Three small gearboxes in each robot vacuum share this piece, so we need 150,000 a year. It takes the drive from the motor's pinion and passes it on, slower, to the next wheel.

It turns freely on a fixed steel pin of 2 mm. Heights count from the face that the motor sits on.
- Motor pinion: brass, module 0.5, 13 teeth, profile shift +0.3; axis 11.25 mm away, from 2.5 to 7 mm high.
- Next wheel: nylon 6, module 0.6, 36 teeth, profile shift −0.3; axis 14.7 mm away, from 7.2 to 11.3 mm high.
- Thrust bosses of 4.2 mm round the pin, at 2.5 and 11.5 mm.

The motors turn at up to 7,500 rpm and give up to 3 mN m, with peaks of 10 mN m. The case is greased and closed. Low noise matters, as the robot works in living rooms.

Centre distances and mating teeth give a wheel of 32 teeth and a pinion of 13, which I make as one piece so that nothing can slip between them. At this number it is moulded, in acetal: it runs quietly on brass, and a different plastic from the nylon wheel wears less against it.

With 13 teeth the pinion would be undercut. A shift of +0.3 is more than the (17 − 13)/17 = 0.24 needed to avoid that. The wheel gets −0.3 to suit the motor's pinion.

At the peak the pinion carries 10 × 32/13 = 25 mN m, so 25/3.9 = 6.4 N at its teeth. Over 4.1 mm of face that is about 7 MPa.

The wheel's web is thinned by 1.1 mm from both faces, to 1.9 mm, so that it shrinks evenly and the teeth stay round. The bore of 2.1 mm has a chamfer at each end. The gear is 8.6 mm long, which leaves 0.4 mm of end play between the bosses.

CAD program (CadQuery, mm):

```python
"""First gear."""

from math import acos, cos, degrees, pi, radians, sin, tan
import cadquery as cq

LEAD_IN = 0.3
PINION_TEETH, SHIFT, BACKLASH = 13, 0.3, 0.08
FIRST = (0.5, 32)
SECOND = (0.6, 36)
LEVEL_A, LEVEL_B = (2.7, 6.8), (7.2, 11.3)  # the two planes of gears, from the face that the motor sits on
PIN_BORE = 2.1


def polar(r, angle):
    return r * cos(radians(angle)), r * sin(radians(angle))


def slope(angle):
    return tan(radians(angle))


def teeth(module, count, shift, z0, z1):
    """An involute gear from z0 to z1 with a tooth on +x."""
    pitch = module * count / 2
    base, tip, root = pitch * cos(radians(20)), pitch + module * (1 + shift), pitch - module * (1.25 - shift)
    involute = lambda angle: tan(angle) - angle
    thick = module * (pi / 2 + 2 * shift * slope(20) - BACKLASH)
    half = lambda r: degrees(thick / (2 * pitch) + involute(radians(20)) - involute(acos(min(1, base / r))))
    start = max(base, root)
    radii = (start, 0.6 * start + 0.4 * tip, tip)
    outline = cq.Workplane("XY", origin=(0, 0, z0)).moveTo(*polar(start, -half(start)))
    for k in range(count):
        a, b = 360 * k / count, 360 * (k + 1) / count
        up, down = [polar(r, a - half(r)) for r in radii], [polar(r, a + half(r)) for r in radii[::-1]]
        outline = outline.threePointArc(up[1], up[2]).lineTo(*down[0]).threePointArc(down[1], down[2])
        if root < base:
            outline = outline.lineTo(*polar(root, a + half(start) + 0.5)).lineTo(*polar(root, b - half(start) - 0.5))
        if k < count - 1:
            outline = outline.lineTo(*polar(start, b - half(start)))
    return outline.close().extrude(z1 - z0)


def tip_radius(gear, shift=-SHIFT):
    return gear[0] * (gear[1] / 2 + 1 + shift)


def web_pocket(rim, hub, z0, z1, draft):
    """A ring that has its full width at z0 and narrows toward z1 by the draft."""
    inset = abs(z1 - z0) * slope(draft)
    return (
        cq.Workplane("XZ")
        .polyline([(hub, z0), (rim, z0), (rim - inset, z1), (hub + inset, z1)])
        .close()
        .revolve(360, (0, 0), (0, 1))
    )


def gear_web(gear, shift, level, hub):
    """A rim of teeth on a web that is thinned from both faces."""
    rim, (z0, z1) = tip_radius(gear, shift) - 2.25 * gear[0] - 1.5, level
    return (
        teeth(*gear, shift, z0, z1)
        .cut(web_pocket(rim, hub, z0, z0 + 1.1, 3))
        .cut(web_pocket(rim, hub, z1, z1 - 1.1, 3))
    )


gear = FIRST
module = SECOND[0]

part = gear_web(gear, -SHIFT, LEVEL_A, 3).union(
    teeth(module, PINION_TEETH, SHIFT, LEVEL_A[1] - 1.1, LEVEL_B[1])
)

# pin bore, with a lead-in at both mouths
part = part.cut(cq.Workplane("XY").circle(PIN_BORE / 2).extrude(LEVEL_B[1] + 1))
result = (
    part.edges("%CIRCLE")
    .edges(cq.selectors.BoxSelector((-2, -2, 0), (2, 2, LEVEL_B[1] + 1), boundingbox=True))
    .chamfer(LEAD_IN)
)
```
